This is the rear half of the housing around a robot's chest touchscreen, made 100 times a year with little money for tools. The screen's centre is the datum. The front half ends in a rim 430 mm wide, from 152 mm below the centre to 157 above, with rounded corners. The screen's back, a raised box of 220 × 130 mm with VESA 100 threads (M4), lies 15.25 mm behind that rim; a metal plate behind the housing carries the screen through the same four screws, and visitors push it with up to 100 N.

Four blocks fixed in the front half take 3.5 mm tapping screws from behind, at 150 mm to each side, 130 mm up and 126 down. Cables enter 80 mm below the centre, through a grommet in the plate with a 36 mm flange. Two boxed speakers of 70 × 30 × 17 mm, 30 g each, sit on foam tape inside this piece, 150 mm to each side and 95 down.

The screen hangs on the metal plate, so this piece, pinched between the two, carries only the front half and the speakers. A 100 N push merely presses it flat where the screen's box backs it.

That allows vacuum-formed ABS, 3 mm thick, on a cheap tool. It is a tray 18 mm deep, which puts its inner face 15 mm behind its own rim. With that face on the screen's back, a seam of 0.25 mm stays open between the two halves. The sides slope strongly, from 430 mm wide at the rim to 404 at the back: it leaves the tool easily, and the housing looks thinner from the side. Corners have a 20 mm radius and the back edge 6 mm, to keep the sheet from thinning there.

The holes are routed and drilled in a jig: four of 4.5 mm on the VESA square, four of 3.9 mm for the tapping screws, and one of 38 mm for the cables. That last one clears the grommet's flange, so the back lies flat on the plate.

The part in build123d (millimetres):

```python
"""Console back. The origin lies behind the screen's centre, in the plane of this piece's rim; y points up the screen, z to the rear."""

import math
from build123d import *

FORMED = 3
CLEAR = {3: 3.4, 4: 4.5, 5: 5.5, 6: 6.6}  # clearance holes
TAPPING_CLEAR = 3.9
SIDES = (-1, 1)  # left and right, seen from behind
BEZEL_RIM = (215, -152, 157)
BACK_FACE, BACK_DEEP, CONSOLE_CORNER, CONSOLE_EDGE = (202, -140, 146), 18, 20, 6
VESA = 100  # VESA 100, M4
BLOCK_X = 150
BLOCK_V = (130, -126)
CONSOLE_LEAD = 38
CONSOLE_LEAD_V = -80


def grid(dx, dy, z=0):
    return [Pos(i * dx / 2, j * dy / 2, z) for j in SIDES for i in SIDES]


def tub(face, deep, wall=0, past=0):
    """A formed tray upside down, from the console's rim at z = 0 to a face; with wall, the room in it, which runs past the rim."""
    with BuildPart() as tray:
        for z in (-past, deep - wall):
            half, low, high = (r + (f - r) * z / deep - s * wall * math.hypot(1, (f - r) / deep) for r, f, s in zip(BEZEL_RIM, face, (1, -1, 1)))
            with BuildSketch(Plane.XY.offset(z)):
                with Locations((0, (low + high) / 2)):
                    Rectangle(2 * half, high - low)
        loft(ruled=True)
        fillet([e for e in tray.edges() if abs((e @ 0 - e @ 1).Z) > 1], CONSOLE_CORNER - wall)
        fillet(tray.faces().sort_by(Axis.Z)[-1].edges(), CONSOLE_EDGE - wall)
    return tray.part


def formed_tub(face, deep):
    with BuildPart() as tray:
        add(tub(face, deep, 0, 10))
        add(tub(face, deep, FORMED, 15), mode=Mode.SUBTRACT)
        split(bisect_by=Plane.XY)
    return tray.part


BLOCKS = [Pos(s * BLOCK_X, v) for v in BLOCK_V for s in SIDES]

with BuildPart() as back:
    add(formed_tub(BACK_FACE, BACK_DEEP))
    with Locations((0, 0, BACK_DEEP)):
        with Locations(*grid(VESA, VESA)):
            Hole(CLEAR[4] / 2, 5)
        with Locations(*BLOCKS):
            Hole(TAPPING_CLEAR / 2, 5)
        with Locations((0, CONSOLE_LEAD_V)):
            Hole(CONSOLE_LEAD / 2, 5)

result = back.part
```
